A clear acrylic pressure tube lies in two cradles inside an underwater vehicle. A part over each cradle must hold it down without squeezing it out of round. The datum is the tube's axis.

1. The tube is 130 mm outside. A solid rubber strip, 2 mm thick and 18 mm wide, lies between it and this part.
2. The cradle ends level with the axis and has M4 threads pointing up, 80 mm to either side.
3. Two M3 rods run along the tube at axis height, 70.5 mm to either side, and must stay free.
4. The 5.8 kg hull may be turned over and jerked at 1.6 g, which puts 46 N on each part.
5. It must allow removal with a hex key and survive pool water.

Two are needed a year.

Holding 46 N is easy; keeping the acrylic round is the real task. The part is a half ring with an inside radius of 66.9 mm. Tube and rubber need 67 mm, so the ring starts only 0.1 mm tight. The ears stop 1.5 mm above the cradle, so the screws draw the ring onto the rubber and not onto the cradle. No stop limits the squeeze, then; only the screws' torque does.

At 0.2 N m each M4 screw pulls about 0.2 / (0.2 × 0.004) = 250 N, which is ample. They must be tightened no further: at 1.5 N m, which an M4 screw takes easily, each would pull about 1,900 N and could press the tube out of round.

I print it lying flat in PETG, so the layers follow the ring and its bending stays within them. It is 20 mm wide with a 9 mm wall. The screws stand outside that wall, so the ears rise to 32 mm above the axis to carry the offset, and run into the ring with an 8 mm radius. Notches at the inner ends clear the two rods.

The part in CadQuery (millimetres):

```python
"""Hull clamp. Its ears stand clear of the cradle's, so that the screws draw it down on the liners."""

import math
import cadquery as cq

CLEAR = {2.5: 2.7, 3: 3.4, 4: 4.5, 5: 5.5, 6: 6.6, 10: 10.2}
TUBE_D = 130
CAP_CIRCLE = 141
CRADLE_T = 20
CRADLE_HALF = 88
CRADLE_WALL = 9
CLAMP_X = 80
DRAW_GAP = 1.5
CLAMP_EAR_T, CLAMP_ROOT_R = 32, 8  # the clamp's ears are tall, and blend into its ring
LINER_GAP = 1.9
ROD_NOTCH = 3
SIDES = (1, -1)


def clamp_half(gap, ear):
    """Half a ring about the hull's axis, from y = gap on, with an ear at each end and notches for the tie rods."""
    seat = TUBE_D / 2 + LINER_GAP
    upper = (
        cq.Workplane("XY")
        .box(2 * CRADLE_HALF, TUBE_D, CRADLE_T, centered=(True, False, True))
        .translate((0, gap, 0))
    )
    return (
        cq.Workplane("XY")
        .circle(seat + CRADLE_WALL)
        .extrude(CRADLE_T / 2, both=True)
        .union(cq.Workplane("XY").box(2 * CRADLE_HALF, 2 * ear, CRADLE_T))
        .cut(cq.Workplane("XY").circle(seat).extrude(CRADLE_T, both=True))
        .cut(cq.Workplane("XY").box(CAP_CIRCLE + 2 * ROD_NOTCH, 2 * ROD_NOTCH, 2 * CRADLE_T))
        .intersect(upper)
    )


screw_holes = (
    cq.Workplane("XZ", origin=(0, CLAMP_EAR_T, 0))
    .pushPoints([(s * CLAMP_X, 0) for s in SIDES])
    .circle(CLEAR[4] / 2)
    .extrude(CLAMP_EAR_T)
)

clamp = (
    clamp_half(DRAW_GAP, CLAMP_EAR_T)
    .edges("|Z")
    .filter(lambda e: math.isclose(e.Center().y, CLAMP_EAR_T, abs_tol=1e-4) and abs(e.Center().x) < CLAMP_X)
    .fillet(CLAMP_ROOT_R)
    .cut(screw_holes)
)

result = clamp
```
